A 50 g recording camera rides on top of a racing quadcopter's battery, looking 31° up. You design what holds it there. It must come out without tools.

Datum: middle of the battery's top face, x forward. The battery is 81 mm long and 34 to 35.5 mm wide, with 3.5 mm edge radii; its leads, up to 4.8 mm thick, leave the rear face with their centres 6 mm or more below the top, then rise behind the camera to about 12 mm above it. Two receiver aerials and the video antenna stand behind them. A 20 mm strap, centred at x = -1.5, goes over your part and round the battery. Its ring, 26.6 mm long in x about the same centre, lies on your part's right top edge.

The camera lies flat: case 36 wide, 17 high, 49.8 mm long, corners 3 mm. A 23.4 mm lens barrel runs along its middle and stands 12 mm ahead; a 20.4 mm ring and the lens stand out up to 2.4 mm more. Buttons, card and socket are at the rear. Self-adhesive foam strip, 1 mm thick, is available against rattle.

Full thrust puts 3 N on the camera, and crashes are common. The shop prints only rigid filament. 100 a year.

Saddle and camera sleeve are one PETG print. It stands on the sleeve's rear face, so the saddle leans only 31° from upright and needs no support.

The saddle is 36 mm wide inside, with 12 mm skirts. Sloping 3 mm corners under its roof centre batteries of either width as the strap pulls. Ears ahead of the strap and a wedge behind keep it in place.

The sleeve clears the case by 0.2 mm, with beds for foam in its four corners. Tubes along the corners stiffen it, and a flared hood stands round the lens. The rear is open for the controls. On the craft the leads and aerials stand in the camera's way out, so undo the strap and lift the mount off before you draw the camera.

A rigid sleeve cannot grip by stretching, so a tongue in the left wall latches behind the case with a 0.8 mm barb. It is 34 mm long and 8 mm wide, tapering from 4.6 to 2.4 mm. Taking 2 GPa, lifting it 0.8 mm needs about 5 N at its tab, a fingernail's work, and stresses the root to 5 x 34 / 28 = 6 MPa.

The part in CadQuery (millimetres):

```python
"""Camera mount. Saddle and sleeve in one, standing on the sleeve's rear face.

The result's origin is on that face, on the lens's axis: z runs along the lens, x down to the battery.
The saddle is first drawn in the craft's axes, where the brief's datum lies at (0.5, 0, 72).
"""

from math import hypot
import cadquery as cq

UP = (True, True, False)
SIDES = (-1, 1)  # right, left
PLATE_Z, PLATE_T, TOP_T = 4, 4, 2
POST_H = 30
DECK = PLATE_Z + PLATE_T
CEILING = DECK + POST_H
ROOF = CEILING + TOP_T
WALL, PRINT_PLAY = 1.6, 0.2
PACK_ROOM, RIM_LEAD = 36, 0.6  # the saddle takes any make of battery, to 35.5 wide
TRAY_W = PACK_ROOM + 2 * WALL
TRAY_FLOOR = 3
PACK_H = 27
PAD_T = 2  # pad under the battery
PACK_Z = ROOF + TRAY_FLOOR + PAD_T
PACK_TOP = PACK_Z + PACK_H
HD_TILT, HD_AT = 31, (-44.5, 0, 88.2)
HD_W, HD_H, HD_L, HD_BARREL, HD_NOSE = 36, 17, 52, 23.4, 64
HD_R = 3
BARB, BARB_H = 0.8, 2
TONGUE_L, TONGUE_W, TONGUE_SLIT, TONGUE_TIP, TONGUE_ROOT = 34, 8, 0.8, 2.4, 4.6  # latch in the left wall, for a rigid print
LIFT_TAB, LIFT_LIP = 6, 4.5  # the tab stays between the crush tubes
LINER_T = 1
LINER_SQUEEZE = 0.3
RIB_Y, RIB_X, RIB_D, RIB_BORE, RIB_BLEND, SLEEVE_L = 20, 11, 8.6, 5.2, 1.6, 54.5
HOOD_D, HOOD_END, HOOD_BORE, HOOD_FLARE, HOOD_BEAD = 31, 68.7, 21, 11, 1.4
SADDLE_TO, SADDLE_T, SKIRT_H, SKIRT_CORNER, WEDGE_TO, WEDGE_W = 21, 2, 12, 5, -15, 32
SADDLE_VEE = 3  # under the strap's pull its sloping corners centre the pack, whatever its width
HD = cq.Location(HD_AT, (0, 1, 0), 90 - HD_TILT)
LINERS = [
    cq.Location((a * (HD_H / 2 - HD_R), b * (HD_W / 2 - HD_R), 0), (0, 0, 1), 90 * k)
    for k, (a, b) in enumerate(((1, 1), (-1, 1), (-1, -1), (1, -1)))
]


def spot(place, x, y, z=0):
    return (place * cq.Location((x, y, z))).toTuple()[0]


outer = PRINT_PLAY + WALL
barrel = HD_BARREL / 2 + outer

# in the craft's own axes
foot = PACK_TOP - SKIRT_H
length = SADDLE_TO - HD_AT[0]
room = PACK_ROOM / 2
saddle = (
    cq.Workplane("YZ", origin=(SADDLE_TO, 0, 0))
    .center(0, (foot + PACK_TOP + SADDLE_T) / 2)
    .rect(TRAY_W, SKIRT_H + SADDLE_T)
    .extrude(-length)
    .edges("|X and >Z")
    .fillet(4)
)
channel = (
    cq.Workplane("YZ", origin=(SADDLE_TO, 0, 0))
    .polyline([
        (-room - RIM_LEAD, foot),
        (room + RIM_LEAD, foot),
        (room, foot + RIM_LEAD),
        (room, PACK_TOP - SADDLE_VEE),
        (room - SADDLE_VEE, PACK_TOP),
        (SADDLE_VEE - room, PACK_TOP),
        (-room, PACK_TOP - SADDLE_VEE),
        (-room, foot + RIM_LEAD),
    ])
    .close()
    .extrude(-length)
)
saddle = saddle.cut(channel)
# the skirts' front corners are cut off
corners = (
    cq.Workplane("XZ")
    .polyline([(SADDLE_TO - SKIRT_CORNER, foot), (SADDLE_TO, foot), (SADDLE_TO, foot + SKIRT_CORNER)])
    .close()
    .extrude(TRAY_W, both=True)
)
saddle = saddle.cut(corners)
for y in (TRAY_W / 2, WALL - TRAY_W / 2):  # ears keep the strap from slipping off
    ear = (
        cq.Workplane("XZ", origin=(0, y, 0))
        .polyline([
            (SADDLE_TO - 9, PACK_TOP - 2),
            (SADDLE_TO, PACK_TOP - 2),
            (SADDLE_TO, PACK_TOP + 7),
            (SADDLE_TO - 1, PACK_TOP + 7),
        ])
        .close()
        .extrude(WALL)
    )
    saddle = saddle.union(ear)
heel, toe = spot(HD, HD_H / 2, 0, 0), spot(HD, HD_H / 2, 0, 29)
wedge = (
    cq.Workplane("XZ")
    .polyline([(heel[0], heel[2]), (heel[0], PACK_TOP + 1), (WEDGE_TO, PACK_TOP + 1), (toe[0], toe[2])])
    .close()
    .extrude(WEDGE_W / 2, both=True)
)
saddle = saddle.union(wedge)

mount = cq.Workplane(obj=saddle.val().moved(HD.inverse)).intersect(
    cq.Workplane("XY").box(200, 200, 200, centered=UP)
)

shell = (
    cq.Workplane("XY")
    .rect(HD_H + 2 * outer, HD_W + 2 * outer)
    .extrude(SLEEVE_L)
    .union(cq.Workplane("XY").circle(barrel).extrude(SLEEVE_L))
)
for a in SIDES:  # crush tubes at the corners, blended into the walls
    for b in SIDES:
        inward = cq.Plane(origin=(a * RIB_X, b * RIB_Y, 0), xDir=(-a, -b, 0), normal=(0, 0, 1))
        shell = shell.union(cq.Workplane(inward).circle(RIB_D / 2).extrude(SLEEVE_L))
shell = (
    shell.edges("|Z")
    .filter(lambda e: abs(hypot(abs(e.Center().x) - RIB_X, abs(e.Center().y) - RIB_Y) - RIB_D / 2) < 0.01)
    .fillet(RIB_BLEND)
)
mount = mount.union(shell)

# shoulders run in to the hood
shoulders = (
    cq.Workplane("XY", origin=(0, 0, SLEEVE_L))
    .rect(HD_H + 2 * outer - 2, HD_W + 2 * outer)
    .workplane(offset=HD_NOSE - 0.5 - SLEEVE_L)
    .rect(4, 2 * barrel - 1)
    .loft()
)
mount = mount.union(shoulders).union(cq.Workplane("XY").circle(barrel).extrude(HD_NOSE))

# the hood flares round the lens, to a beaded rim
root, bead = HOOD_END - HOOD_FLARE, HOOD_END - HOOD_BEAD
hood = (
    cq.Workplane("XZ")
    .polyline([
        (0, root),
        (barrel, root),
        (HOOD_D / 2 - 0.6, bead - 0.6),
        (HOOD_D / 2, bead),
        (HOOD_D / 2, HOOD_END),
        (HOOD_D / 2 - WALL, HOOD_END),
        (HOOD_BORE / 2, HD_NOSE + 1.6),
        (0, HD_NOSE + 1.6),
    ])
    .close()
    .revolve(360, (0, 0, 0), (0, 1, 0))
)
mount = mount.union(hood)

# the recording camera: a flat case with a barrel along its middle
case = (
    cq.Workplane("XY")
    .box(HD_H + 2 * PRINT_PLAY, HD_W + 2 * PRINT_PLAY, HD_L, centered=UP)
    .edges("|Z")
    .fillet(HD_R + PRINT_PLAY)
)
lens = (
    cq.Workplane("XZ")
    .polyline([
        (0, 0),
        (HD_BARREL / 2 + PRINT_PLAY, 0),
        (HD_BARREL / 2 + PRINT_PLAY, HD_NOSE),
        (HOOD_BORE / 2, HD_NOSE + 1.6),
        (0, HD_NOSE + 1.6),
    ])
    .close()
    .revolve(360, (0, 0, 0), (0, 1, 0))
)
hollow = (
    cq.Workplane("XY", origin=(0, 0, HD_L))
    .rect(HD_H - 6, HD_W + 2 * PRINT_PLAY)
    .workplane(offset=8)
    .rect(3, HD_BARREL - 1)
    .loft()
)
mount = mount.cut(case).cut(lens).cut(hollow)

bores = cq.Workplane("XY").rarray(2 * RIB_X, 2 * RIB_Y, 2, 2).circle(RIB_BORE / 2).extrude(SLEEVE_L)
mount = mount.cut(bores)

# beds for the liners
bed = cq.Solid.makeCylinder(HD_R - LINER_SQUEEZE + LINER_T, HD_L, angleDegrees=90)
for place in LINERS:
    mount = mount.cut(cq.Workplane(obj=bed.moved(place)))

inside, tip = HD_W / 2 + PRINT_PLAY, HD_W / 2 - BARB
# two slits free the latch's tongue
slits = (
    cq.Workplane("XZ", origin=(0, HD_W / 2, 0))
    .rarray(TONGUE_W + TONGUE_SLIT, 1, 2, 1)
    .slot2D(2 * TONGUE_L, TONGUE_SLIT, 90)
    .extrude(-RIB_D / 2)
)
mount = mount.cut(slits)

# it tapers from its root; its barb closes behind the camera, and a fingernail lifts it by the tab's lip
tongue = (
    cq.Workplane("YZ")
    .polyline([
        (inside, 0),
        (inside + TONGUE_TIP, 0),
        (inside + TONGUE_ROOT, TONGUE_L),
        (inside + WALL, HD_L),
        (inside, HD_L),
    ])
    .close()
    .extrude(TONGUE_W / 2, both=True)
)
tab = (
    cq.Workplane("YZ")
    .polyline([
        (inside, 0),
        (inside + LIFT_TAB, 0),
        (inside + LIFT_TAB, BARB_H),
        (tip, BARB_H),
        (tip, BARB_H - 0.2),
    ])
    .close()
    .extrude(TONGUE_W / 2, both=True)
)
lip = (
    cq.Workplane("YZ")
    .center(inside + LIFT_TAB - WALL / 2, LIFT_LIP / 2)
    .rect(WALL, LIFT_LIP)
    .extrude(TONGUE_W / 2, both=True)
)
mount = mount.union(tongue.union(tab).union(lip))

result = mount
```
